At the top of a camera robot's sheet-metal column, front and back each have a sloping gap to be closed. From the column's axis and the floor, the gap's lower edge is the top of a 4 mm wall, 270 mm wide, at x 270 and 1,170 mm up. Its upper edge is the rim of a 12 mm top plate at x 137.5, whose underside is 1,275 mm up. The corner walls bound it at the sides, with edges that climb from y ±135 at the bottom to ±270 at the top. The closure also braces the top plate, which can be pushed fore and aft with 4.7 kN when the rig hits its buffer. Twelve a year are needed, for dry studios.

The opening rises 105 mm over a run of 132.5 mm, so one flat plate at 38 degrees closes it. It is a trapezoid, 270 mm wide at the bottom and 536 at the top, and 169 mm up the slope. Nothing on it needs a fold or a hole.

I laser cut it from 4 mm 5052-H32, the same thickness as the walls that it is welded to, so both sides of those seams heat alike. The top plate is three times as thick, so along its rim the torch is held mostly on that plate. If one shoulder took the whole push, it would carry 4.7 / cos 38° = 6.0 kN along its slope. On its narrow end, 270 × 4 mm, that is 5.5 MPa.

The plate lies on the edges of the walls, not between them. Its seams are then open corners that are welded from outside, after the column is closed. At the top it stops 2 mm short of the corners on each side.

CAD program (CadQuery, mm):

```python
"""Column shoulder."""

import math
import cadquery as cq

SKIN = 4
SEAM = 0.05  # between plates that are welded

FLAT, FACE = 270, 135  # half the octagon across flats; half a main face
SHOULDER_Z, COLUMN_TOP, TOP_HALF = 1170, 1275, 137.5

rise, run = COLUMN_TOP - SHOULDER_Z, FLAT - TOP_HALF
slope = cq.Plane(origin=(FLAT, 0, SHOULDER_Z + SEAM), xDir=(0, 1, 0), normal=(rise, 0, run))
length = math.hypot(rise, run) - 2 * SEAM

shoulder = (
    cq.Workplane(slope)
    .polyline([(FACE, 0), (FLAT - 2, length), (-(FLAT - 2), length), (-FACE, 0)])
    .close()
    .extrude(SKIN)
)

result = shoulder
```
